- Turns one planting arm of a rice transplanter's rotor, at up to about 400 rpm.
- Datum: the inner face of a 10 mm thick timing gear, on the shaft's axis.
- The gear must keep its angle to the shaft permanently. Its hole can be shaped to suit.
- An 18 mm bronze bush lies from 11 to 31 mm, then an 18 mm lip seal up to 37 mm.
- The arm's 18 mm bore begins at 37 mm and has room for the shaft up to 69 mm. An M6 set screw locks it at 49 mm.
- Arms come left- and right-handed. Their screws stand 48° to either side of one reference direction.
- A fixed 10 mm camshaft runs through the middle, right out into the arm.
- If a claw hits a stone, the torque peaks at about 60 N m.
- 1,200 a year; grease inside, mud outside.

The shaft must be hollow, keep its timing and fit either hand of arm. I turn it from C45, 67 mm long, with a 10.1 mm bore for the camshaft.

The first 10 mm is a hexagon, 15 mm across flats. It holds the gear's angle without a key, for which the wall is too thin. Its corners measure 17.3 mm, inside the round part, so the gear slides on to a shoulder. At 60 N m this section, taken as a 15 mm tube, sees about 115 MPa of shear.

From there to 53 mm the shaft is 17.97 mm in diameter, to run in the bush and enter the arm. Two 6.2 mm pockets lie at plus and minus 48°. The set screw of a left arm stands in one, that of a right arm in the other, so one shaft serves both. They are 1.6 mm deep and leave 2.3 mm of wall over the bore. Alone, their edges do not stand a stone strike: 60 N m at a radius of 8 mm is 7.5 kN, which on 7.5 mm² of edge makes about 1,000 MPa, twice the yield of even hardened and tempered C45. So the last 14 mm is a second hexagon, 15 mm across flats, which drives the arm and sees the same 115 MPa as the first. On the way there the torque passes the pockets, where the shaft, taken as a 14.8 mm tube, sees about 120 MPa. The screw only keeps the arm from sliding off, and finds its pocket in just one of the hexagon's six positions. Tape over the corners saves the seal's lip as it goes on.

I ask the arm's designer for a hole to match: 18 mm wide as far as 53.5 mm, then a hexagon 15 mm across flats, tight on the shaft, with a corner 12° beyond the set screw, seen from the reference direction. Its flats take up to about 120 MPa at the corners, so the arm's A356 aluminium must be hardened to T6, which yields at about 165 MPa. That joint is still to be tested with a stone strike.

CAD program (build123d, mm):

```python
"""Planet shaft. Z runs outward along its axis; the datum, the gear's inner face, lies at z = 75."""

import math
from build123d import *

LEAD_IN = 0.5
ROW_PITCH = 300
PLANET_FLATS = 15
ARM_DIP = 48  # from the reference direction to each set screw
SIDES = (1, -1)
CUT = Mode.SUBTRACT
CENTRE = [(0, 0)]
ALONG_X = Plane.YZ  # spots are (y, z)


def sin(angle):
    return math.sin(math.radians(angle))


def cos(angle):
    return math.cos(math.radians(angle))


def polar(r, angle, centre=(0, 0)):
    return (centre[0] + r * cos(angle), centre[1] + r * sin(angle))


def ring_of(r, count, start=0):
    return [polar(r, start + 360 * k / count) for k in range(count)]


def outline(points, r=0):
    with BuildSketch() as sketch:
        area = sum(a[0] * b[1] - a[1] * b[0] for a, b in zip(points, [*points[1:], points[0]]))
        Polygon(*(points if area > 0 else points[::-1]), align=None)
        if r:
            fillet(sketch.vertices(), r)
    return sketch.sketch


def prism(sketches, z0, z1, plane=Plane.XY, mode=Mode.ADD):
    faces = [plane.offset(z0) * face for sketch in (sketches if isinstance(sketches, list) else [sketches]) for face in sketch.faces()]
    return extrude(faces, z1 - z0, dir=plane.z_dir, mode=mode)


def turned(profile, spots=CENTRE, plane=Plane.XY, mode=Mode.ADD):
    """A profile of (radius, height) revolved at each spot."""
    solid = Solid.revolve(Plane.XZ * outline(profile).face(), 360, Axis.Z)
    add([plane.location * Pos(spot) * solid for spot in spots], mode=mode)


def rod(d, z0, z1, spots=CENTRE, plane=Plane.XY, mode=Mode.ADD):
    add([plane.location * Pos(*spot, min(z0, z1)) * Solid.make_cylinder(d / 2, abs(z1 - z0)) for spot in spots], mode=mode)


def bore(d, z0, z1, spots=CENTRE, plane=Plane.XY):
    rod(d, z0, z1, spots, plane, CUT)


def shaft(start, *steps, hole=0):
    """Steps of (diameter, end) along Z, with a lead-in at both ends."""
    profile, z = [], start
    for d, end in steps:
        profile += [(d / 2, z), (d / 2, end)]
        z = end
    first, last = profile[0][0], profile[-1][0]
    profile = [(first - LEAD_IN, start), (first, start + LEAD_IN), *profile[1:-1], (last, z - LEAD_IN), (last - LEAD_IN, z)]
    r, lead = hole / 2, 0.3
    turned(profile + ([(r + lead, z), (r, z - lead), (r, start + lead), (r + lead, start)] if hole else [(0, z), (0, start)]))


def face_off(z, plane=Plane.XY, keep=Keep.TOP):
    split(bisect_by=plane.offset(z), keep=keep)


def hexagon(flats, z0, z1, mode=Mode.ADD):
    prism(outline(ring_of(flats / 2 / cos(30), 6)), z0, z1, mode=mode)


ROTOR_SPLIT = 80  # the middle of the gear's thickness
ARM_FACE = ROW_PITCH / 2 + 12

with BuildPart() as p:
    shaft(ROTOR_SPLIT, (18 - 0.03, ARM_FACE - 34))
    face_off(ROTOR_SPLIT + 5)
    hexagon(PLANET_FLATS + 0.02, ROTOR_SPLIT - 5, ROTOR_SPLIT + 6)
    hexagon(PLANET_FLATS + 0.02, ARM_FACE - 35, ARM_FACE - 20)  # drives the arm
    bore(10.1, 0, ARM_FACE)
    for s in SIDES:  # the set screw of a left or a right arm stands in one of them, and keeps the arm from sliding off
        bore(6.2, 7.4, 10, [(0, ARM_FACE - 38)], ALONG_X.rotated((0, 0, s * ARM_DIP)))

result = p.part
```
